A parts trolley is pushed by hand into a dock and stops against a holding magnet. The magnet sits on a thin inner wall, which can't take the knock alone. This part passes the knock on to the dock's outer frame.

- It stands between the back of the 2 mm steel wall and an 8 mm steel frame plate; the two faces are 106 mm apart and parallel.
- Knock: up to 3.6 kN along the magnet's axis.
- One M6 cap screw on that axis holds the magnet. Its 10 mm head lies on the back of the wall and must stay reachable through a 14 mm hole in the frame plate, on the same axis.
- The magnet's cable leaves the wall through an 8 mm hole, 15 mm off the axis, which must stay open.
- Both neighbours are welded steel. 80 are needed a year.

The screw head needs more than 10 mm inside, and the cable hole allows at most 11 mm of radius outside. A tube on the magnet's axis fits between the two: 20 mm outside with a 3 mm wall, which leaves a 14 mm bore for the head and the key, and 1 mm to the cable hole, where the weld is left out.

The section is π/4 x (20² - 14²) = 160 mm², so 3.6 kN gives 22 MPa. Buckling is no concern at 106 mm long.

S235 welds to both neighbours. The part is simply sawn square to 106 mm from stock tube. It has no holes or threads, because the bore is already the way in for the key.

The model, in OpenSCAD:

```openscad
// Lock strut.

$fn = 96;

DOCK_D = 962;
BACK = 361;  // from the dock's middle; the inner wall's front face lies SKIN behind it
SKIN = 2;
FRAME_T = 8;
WALL_T = 2;
STRUT_D = 20;
STRUT_WALL = 3;
HALF_D = DOCK_D / 2;
STRUT_L = HALF_D - SKIN - FRAME_T - (BACK + SKIN + WALL_T);
eps = 0.01;

module ring(inside, outside, z0, z1) {
    difference() {
        translate([0, 0, z0])
            cylinder(d = outside, h = z1 - z0);
        translate([0, 0, z0 - eps])
            cylinder(d = inside, h = z1 - z0 + 2 * eps);
    }
}

// Takes the trolley's knock from the lock to the rear frame.
module strut() {
    ring(STRUT_D - 2 * STRUT_WALL, STRUT_D, 0, STRUT_L);
}

strut();
```
